A tilting camera head hangs in a two-part bracket, and this is the bracket's lower half. The tilt axis is the datum, y aft, z up; the upper half meets this one at z = 0. The head's two 8 mm trunnions end at x ±19.4 mm, its collars at ±17.2 mm, and it sweeps up to 16.3 mm from the axis. On the left a 5.2 mm drive shaft with two level flats, 3.6 mm apart, reaches x 22 and must be held against 20 N mm. Seven thin leads come out of the right trunnion and pass into the aircraft's body at x −13 to −4, y 36 mm. The upper half has two 4 mm bosses with screw pilots, ending at x ±12.5, y 27.2, z 0. The ground is at z −18.3. Make 200,000 a year.

Splitting the bracket through the tilt axis lets the finished head be laid in from below with its leads, so this half carries the lower half of each bearing. I mould it in ABS with 1.2 mm walls.

Two half drums, 16.6 mm across, hold the trunnions in 8.3 mm bores. Hollow struts lead back from them to a box, outside the head's sweep, and the leads lie in the right one. A notch in the box's back wall lets them into the body.

In the left drum a 1.4 mm rib has half of a slot for the drive flats, with 0.04 mm of play over the pair, so the slot adds little rocking. The two screw posts rise 1.2 mm past the seam as cups round the upper bosses. They centre the halves, and with them the bearings. The underside stays 9.5 mm above the ground.

The part in CadQuery (millimetres):

```python
"""Cradle cover. The tilt axis lies at y = -56, z = 0, so each y here is the brief's less 56.
TILT_Z and CRADLE_BOTTOM are heights above the ground."""

import math
import cadquery as cq

WALL = 1.2
DRAFT = 0.7
GAP = 0.2  # running play between mouldings
CUP_H = 1.2  # how deep a boss stands in the cup that centres it
SIDES = (1, -1)
BIG = dict(hole=1.9, bore=3.6, boss=4.0)  # 1.7 mm
WAIST = 21.2  # half width
CAMERA_WAY = (-13, -4)  # the camera's leads pass between these x
TILT_Y = -56
TILT_Z = 18.3
COUPLER_D = 5.2
COUPLER_FLATS = 3.6
DRIVE_RIB = (20.4, 21.8)
TRUNNION_D = 8
DRUM_D = 16.6
DRUM_X = (17.4, 25.6)
DRUM_CAP = (14.6, 1.6)
CRADLE_Y, CRADLE_BOTTOM = (-34.5, -19.7), 9.5
CHIN_SCREWS = (12.5, -28.8)

bottom = CRADLE_BOTTOM - TILT_Z


def oblong(x0, x1, y0, y1):
    """The corners of a rectangle, anticlockwise."""
    x0, x1 = sorted((x0, x1))
    return [(x0, y0), (x1, y0), (x1, y1), (x0, y1)]


def both(half):
    """The points of an outline that is symmetric about x = 0."""
    return [*half, *[(-x, y) for x, y in reversed(half)]]


def narrowing(height, draft=DRAFT):
    """How far a drafted wall leans in over its height."""
    return height * math.tan(math.radians(draft))


def inset(points, by):
    """The corners of an anticlockwise polygon, moved in by a wall."""
    moved = []
    for before, here, after in zip(points[-1:] + points[:-1], points, points[1:] + points[:1]):
        u, v = [cq.Vector(a[1] - b[1], b[0] - a[0]).normalized() for a, b in ((before, here), (here, after))]
        step = (u + v) * (by / (1 + u.dot(v)))
        moved.append((here[0] + step.x, here[1] + step.y))
    return moved


def prism(points, depth, draft=DRAFT):
    """The outline drawn down from z = 0; it narrows toward its lower end by the draft."""
    return (
        cq.Workplane("XY")
        .polyline(points).close()
        .workplane(offset=-depth)
        .polyline(inset(points, narrowing(depth, draft))).close()
        .loft()
    )


def turned(points):
    """A body of revolution about z from its (radius, z) profile."""
    return cq.Workplane("XZ").polyline(points).close().revolve(360, (0, 0, 0), (0, 1, 0))


def cradle_body(wall=0.0):
    """Box, struts and drums below the tilt axis, or the room in them."""
    y0, y1 = CRADLE_Y
    inside, outside = DRUM_X[0] + 0.15, DRUM_X[1] - DRUM_CAP[1] - 0.4
    plan = [
        (16.3, y0), (16.3, TILT_Y + 12), (inside, TILT_Y + 6), (inside, TILT_Y),
        (outside, TILT_Y), (outside, TILT_Y + 7), (WAIST, TILT_Y + 16), (WAIST, y1),
    ]
    profile = [(TILT_Y - 1, 5), (TILT_Y - 1, -5.8), (y0, bottom), (y1 + 5, bottom), (y1 + 5, 5)]
    across = cq.Workplane("YZ").polyline(inset(profile, wall)).close().extrude(60, both=True)
    body = prism(inset(both(plan), wall), -bottom).intersect(across)

    x0, x1, r = DRUM_X[0] + wall, DRUM_X[1] - wall, DRUM_D / 2 - wall
    step, cap = DRUM_X[1] - DRUM_CAP[1], DRUM_CAP[0] / 2
    if wall:
        end = [(step - 1, r), (x1, r - 1.6)]
    else:
        end = [(step - 0.3, r), (step, r - 0.3), (step, cap), (x1 - 0.7, cap), (x1, cap - 0.7)]
    for s in SIDES:
        drum = (
            cq.Workplane("XY", origin=(0, TILT_Y, 0))
            .polyline([(s * x, radius) for x, radius in [(x0, 0), (x0, r), *end, (x1, 0)]]).close()
            .revolve(180, (0, 0, 0), (-1, 0, 0))
            .intersect(prism(oblong(s * x0, s * x1, TILT_Y - 10, TILT_Y + 10), 9))
        )
        body = body.union(drum)
    return body


# the trunnions' bearings, and the way of the leads into the body
bearings = (
    cq.Workplane("YZ", origin=(0, TILT_Y, 0))
    .circle((TRUNNION_D + 0.3) / 2)
    .extrude(DRUM_X[0] + 2.3, both=True)
)
leads = prism(oblong(*CAMERA_WAY, CRADLE_Y[1] - 2, CRADLE_Y[1] + 1), 6.8, 3)

cover = cradle_body().cut(cradle_body(WALL)).cut(bearings).cut(leads)

# a rib in the left drum holds the flats of the drive shaft
rib = (
    cq.Workplane("XY", origin=(sum(DRIVE_RIB) / 2, TILT_Y - 1.5, -9))
    .rect(DRIVE_RIB[1] - DRIVE_RIB[0], 13)
    .extrude(9, taper=DRAFT)
    .intersect(cradle_body(WALL / 2))
)
flats = (
    cq.Workplane("YZ", origin=(DRIVE_RIB[0] - 0.2, TILT_Y, 0))
    .rect(COUPLER_D + GAP, COUPLER_FLATS + 0.04)
    .extrude(DRIVE_RIB[1] - DRIVE_RIB[0] + 0.4)
)
cover = cover.union(rib).cut(flats)

# screw bosses
boss_r = (BIG["bore"] + 2.6) / 2
boss_z = bottom + WALL
boss = turned([(0, boss_z), (boss_r, boss_z), (boss_r - narrowing(CUP_H - boss_z), CUP_H), (0, CUP_H)])

# a well for the screw head, the clearance hole beyond, and a cup with a lead-in for the mating shell's boss
well_h = -WALL - bottom
well_r = (BIG["bore"] + 0.025 * well_h) / 2
hole_r = BIG["hole"] / 2
cup_r = BIG["boss"] / 2 + 0.05
screw_way = turned([
    (0, bottom),
    (well_r, bottom),
    (well_r - narrowing(well_h), -WALL),
    (hole_r, -WALL),
    (hole_r, 0),
    (cup_r, 0),
    (cup_r + 0.01, CUP_H - 0.4),
    (cup_r + 0.31, CUP_H),
    (0, CUP_H),
])

for side in SIDES:
    at = (side * CHIN_SCREWS[0], CHIN_SCREWS[1], 0)
    cover = cover.union(boss.translate(at)).cut(screw_way.translate(at))

result = cover
```
